Two side walls of a small satellite stand 90 mm apart and need a brace across the rear, so that they stay parallel while a launch lock on one of them shakes with 90 N. The brace also holds the service socket. Origin: its middle, on the outer face.

Each wall has a pocket for its end, 1 mm deep, 28.05 mm high and 7.5 mm from the outer face inward. M2 screws come through the walls at 11.2 mm above and below the middle, 4.7 mm behind the outer face. The socket is 5 mm in diameter and sits at x -20, at mid-height. A solar panel lies flat on the outer face.

Circuit boards reach to 4 mm behind that face, at 16.8 mm below and 18.2 mm above the middle, and cables run down between. Two a year.

The ends do the bracing, and the middle only joins them and holds a socket. In milled 6061 I make each end a lug 7 mm wide and 28 mm high, which fills its pocket's height with 0.05 mm of play. The height keeps the walls from leaning, and the pocket takes the vertical shear off the screws. A 0.4 mm chamfer leads the ends in.

Only round the screws does the lug go to the full 7.5 mm of depth, in blocks 5.6 mm high, tapped right through the 7 mm. They lie between the boards.

Elsewhere the rib is 3 mm thick, which leaves the cables their way down. The web is 9 mm high: the 5 mm socket hole leaves 2 mm above and below. Where web and lugs meet, a radius of 3.2 mm suits the cutter and spares the corner.

CAD program (build123d, mm):

```python
"""Rear rib. Braces the side frames and carries the service socket."""

from build123d import *

FACE = 48  # from the satellite's middle to the outer faces of the rib and of the side walls
FRAME_T = 3
INNER = FACE - FRAME_T
CORNER_R = 3.2  # milled inside corners
RIB_DEPTH = 7.5  # at the ends of the cross ribs
RIB_LUG = 7
REAR_RIB_H = 9
BULKHEAD_H = 28
TENON = 1
TENON_LEAD = 0.4
RIB_END = INNER + TENON
RIB_SCREW_Y = 43.3
BULKHEAD_SCREW_DZ = 11.2
M2 = 2
SERVICE_X, SERVICE_SOCKET = -20, (5, 8)  # place along the web; the socket's diameter and length
HIGH = (Align.CENTER, Align.CENTER, Align.MAX)


def end_holes(heights):
    """Places of the tapped holes in both ends of a cross rib, z pointing outward."""
    return [Pos(s * RIB_END, y, RIB_SCREW_Y - FACE) * Rot(0, s * 90, 0) for s in (-1, 1) for y in heights]


def tenon_corners(rib):
    return [edge for edge in rib.edges().filter_by(Axis.Z) if abs(edge.center().X) > RIB_END - TENON_LEAD and edge.length > RIB_DEPTH - TENON_LEAD]


lug = BULKHEAD_H / 2 - BULKHEAD_SCREW_DZ
with BuildPart() as rib:
    with BuildSketch() as web:
        Rectangle(2 * RIB_END, REAR_RIB_H)
        with GridLocations(2 * RIB_END - RIB_LUG, 0, 2, 1):
            Rectangle(RIB_LUG, BULKHEAD_H)
        fillet([v for v in web.vertices() if abs(v.Y) < REAR_RIB_H], CORNER_R)
    extrude(amount=-FRAME_T)
    with GridLocations(2 * RIB_END - RIB_LUG, BULKHEAD_H - 2 * lug, 2, 2):
        Box(RIB_LUG, 2 * lug, RIB_DEPTH, align=HIGH)
    chamfer(tenon_corners(rib), TENON_LEAD)
    with Locations(*end_holes((-BULKHEAD_SCREW_DZ, BULKHEAD_SCREW_DZ))):
        Cylinder(M2 / 2, RIB_LUG, align=HIGH, mode=Mode.SUBTRACT)
    with Locations((SERVICE_X, 0)):
        Hole(SERVICE_SOCKET[0] / 2)

result = rib.part
```
